A survey quadcopter measures distance to each side with a pair of cameras. Their pictures can only be compared while the two lenses stay in line, so something has to tie them together behind the plastic shell.

Positions are from the deck under the part and the middle of the row:
- Two cameras, bodies 13 × 13 mm, at 60 mm to either side, axes 13.5 mm above the deck.
- A range sensor, body 25 × 13 mm, in the middle at the same height.
- All three have flat backs in one plane.
- The part stands on the deck, with three ribs 8 mm high behind it. The lid's seam is 22 mm above the deck.
- Heat, cold and damp must not shift the cameras against each other.
- It flies, so grams count.
- 40,000 a year.

The part has to be straight, stable and light, and it carries almost no load. A flat strip does that. I choose 5052-H32 aluminium because, unlike nylon, it does not swell with moisture. At 40,000 a year it is stamped.

The strip is 134 mm long. The cameras' outer edges are 133 mm apart, so each body is backed completely. It is 20 mm high because the camera bodies reach from 7 to 20 mm above the deck: the strip stands on the deck and ends level with their tops. It is 1.5 mm thick.

Two slots of 24 × 8 mm lie 32 mm from the middle, in the free stretches between range sensor and cameras. They save about 1.4 g and leave the full bonding face behind every sensor. The corners are rounded by 2 mm.

CAD program (build123d, mm):

```python
"""Side sensor bar, drawn lying flat: X runs along the row from its middle, Y is the height from the strip's centre line, 10 mm above the deck. The sensors' backs are bonded to the face at z = BAR_T."""

from build123d import *

SIDES = (-1, 1)  # left, right
SIDE_BASE = 60
BAR_T = 1.5


def oblong(w, h, radius=0, at=((0, 0),)):
    with BuildSketch() as sketch:
        with Locations(*at):
            RectangleRounded(w, h, radius) if radius else Rectangle(w, h)
    return sketch.sketch


def slot(length, width, at=((0, 0),), turn=0):
    with BuildSketch() as sketch:
        with Locations(*at):
            SlotOverall(length, width, rotation=turn)
    return sketch.sketch


def pair(u, v):
    return [(s * u, v) for s in SIDES]


def prism(sketch, start, end, angle=0, on=Plane.XY):
    """The sketch drawn from start to end along the plane's normal; it narrows by the draft angle on its way."""
    solids, way = [], Vector(0, 0, end - start)
    for face in sketch.faces():
        with BuildPart() as part:
            extrude(face, way.length, dir=way)
            if angle:
                draft(part.faces().sort_by(Axis.Z)[1:-1], Plane((0, 0, 0), z_dir=way), angle)
        solids.append(on.offset(start).location * part.solid())
    return Part(solids)


def pad(*extrusion, **more):
    add(prism(*extrusion, **more))


def pocket(*extrusion, **more):
    add(prism(*extrusion, **more), mode=Mode.SUBTRACT)


SIDE_BAR = (2 * SIDE_BASE + 14, 20, 2)
SIDE_BAR_SLOT = (24, 8, pair(SIDE_BASE / 2 + 2, 0))

with BuildPart() as bar:
    pad(oblong(*SIDE_BAR), 0, BAR_T)
    pocket(slot(*SIDE_BAR_SLOT), 0, BAR_T)

result = bar.part
```
